The roof of a rover's electronics housing opens in two halves; this is the cover for the rear half. Rain falls on it, and sun.

Datum: centre line and front edge of the rebate it lies in.

- The rebate is 156 mm wide and 140 long. Four M3 inserts stand 3 mm below its rim, 67.5 mm to each side, at 24 and 129.5 mm from the front. Soft sponge tape runs round the ledge.
- A fixed strap crosses above the front edge. It covers the first 12.5 mm, 4.4 mm above the rim, and stays in place when the cover comes off. The cover must lift out of the rebate and slide out to the rear under the strap.
- A sensor lead enters through a gland with an M12 thread, 60 mm right of centre and 101 mm from the front, with its nut below.
- No load but its own weight. Quantity: one a year.

The strap decides the thickness. To leave the rebate, the cover must rise by its depth in the rebate, and there is only 4.4 mm. A flat 3 mm sheet resting on the inserts lies flush, lifts 3 mm and slides out with about 1 mm to spare.

The four screws are countersunk and lie flush. The 90° cones are 6.7 mm wide at the top and leave about 1.3 mm of sheet under them.

I mill it from ASA sheet, which stands sun and rain. A laser can't cut the cones, and burnt ASA gives off hydrogen cyanide. A sheet has a smooth face for the sponge to seal on; a printed one would have layer lines. The cover is 155 x 139 mm, so it has 0.5 mm of play all round, with corners of 1.5 mm radius. The gland gets a 12.3 mm hole. The inserts stop the cover, so tightening the screws can't crush the tape.

CAD program (CadQuery, mm):

```python
"""Rear lid. The front edge of its rebate is y = 2, and y runs to the rear; x runs to the left from the centre line, and the underside is z = 0."""

import cadquery as cq

LIDAR_LEAD_AT = (-60, 103)
YOKE_Y = 2
LID_W = 156
LID_T = 3
LID_PLAY = 0.5
LID_YS = {"front": (-148, YOKE_Y), "rear": (YOKE_Y, 142)}  # the roof's two halves meet under the yoke, which is the fixed strap
LID_SCREWS = {end: [(x, y) for x in (-67.5, 67.5) for y in ys] for end, ys in (("front", (-137.5, -22)), ("rear", (26, 131.5)))}
COUNTERSINK = 6.72  # ISO 10642 M3

end = "rear"
spots = [LIDAR_LEAD_AT]
d = 12.3

front, rear = LID_YS[end]
sheet = (
    cq.Workplane("XY", origin=(0, front + LID_PLAY, 0))
    .box(LID_W - 2 * LID_PLAY, rear - front - 2 * LID_PLAY, LID_T, centered=(True, False, False))
    .edges("|Z")
    .fillet(1.5)
    .faces(">Z")
    .workplane(origin=(0, 0, LID_T))
    .pushPoints(spots)
    .hole(d)
    .pushPoints(LID_SCREWS[end])
    .cskHole(3.4, COUNTERSINK, 90)
)

result = sheet
```
